Needed: the stem that carries a handle's quarter turn to the ball of a small coolant valve. Distances are from the branch axis outward.

- Ball: slot 2.3 wide, floor at 5.2, outside at 7. It must be free to float a little when shut.
- Body: hole 6.1, with an 8.9 counterbore on the inside whose floor is at 8; outer flat at 10.5. The stem can only enter through the body's 14.8 chamber.
- A PTFE washer 0.3 thick lies on that floor. O-ring 4.5 x 1.
- Stop ring from 10.6 to 13.6, on a double-flat hole of 6.2 by 4.7.
- Handle on the same flats from 13.6, its socket at least 4.4 deep, held by an M3 screw whose tip reaches in to 12.7 at most.

Pressure is 10 bar, tested at 16, and must never eject the stem. Careless handling puts 1.4 N m between handle and stop ring. Glycol and water; 17,500 a year.

To be safe against ejection, the stem has a collar on the inside: 8.8 across and 0.7 thick, bearing on the PTFE washer. The test pressure pushes it out with only 1.6 x π/4 x 6.1² = 47 N. The collar also runs in the counterbore as a second bearing.

Entering from inside limits the length. From the tongue at 5.4 to the end at 17.8 it measures 12.4, which passes the 14.8 chamber. The end stays at least 0.2 short of the handle socket's floor, so the screw clamps the handle.

The tongue is 2 wide, so the ball can float 0.15 each way. A groove of 4.6 x 1.3 squeezes the O-ring by 25%.

Flats 4.5 apart start at 10.6 and leave a shoulder for the stop ring. The M3 thread is 6 deep, past the screw's tip. Counted as a 4.5 x 3 tube there, the stem sees 98 MPa in shear at 1.4 N m; 316 yields near 118. It is turned and tapped, then milled.

The model, in CadQuery:

```python
"""Stem."""

import cadquery as cq

TONGUE_W, TONGUE_AT, COLLAR_D, COLLAR_AT, COLLAR_T = 2, 5.4, 8.8, 7, 0.7  # the collar runs in its seat as a second bearing
STEM_D, STEM_AF, STEM_END = 6, 4.5, 17.8
GROOVE_D = 4.6
GROOVE_AT = 8.5
GROOVE_W = 1.3
SCREW_D, SCREW_CORE, STEM_TAP, TAP_ROOM = 3, 2.5, 6, 0.8  # depth of thread; plain hole under it
RING_AT = 10.6
THRUST_AT = COLLAR_AT + COLLAR_T


def rod(d, z0, z1):
    return cq.Workplane("XY", origin=(0, 0, z0)).circle(d / 2).extrude(z1 - z0)


def flatted_rod(width, z0, z1):
    flats = cq.Workplane("XY", origin=(0, 0, z0)).rect(width, 2 * STEM_D).extrude(z1 - z0)
    return rod(STEM_D, z0, z1).intersect(flats)


def stem_blank(end):
    return (
        flatted_rod(TONGUE_W, TONGUE_AT, COLLAR_AT)
        .union(rod(COLLAR_D, COLLAR_AT, THRUST_AT))
        .union(rod(STEM_D, THRUST_AT, GROOVE_AT))
        .union(rod(GROOVE_D, GROOVE_AT, GROOVE_AT + GROOVE_W))
        .union(rod(STEM_D, GROOVE_AT + GROOVE_W, RING_AT))
        .union(flatted_rod(STEM_AF, RING_AT, end))
    )


result = (
    stem_blank(STEM_END)
    .cut(rod(SCREW_CORE, STEM_END - STEM_TAP - TAP_ROOM, STEM_END))
    .cut(rod(SCREW_D, STEM_END - STEM_TAP, STEM_END))  # M3
)
```
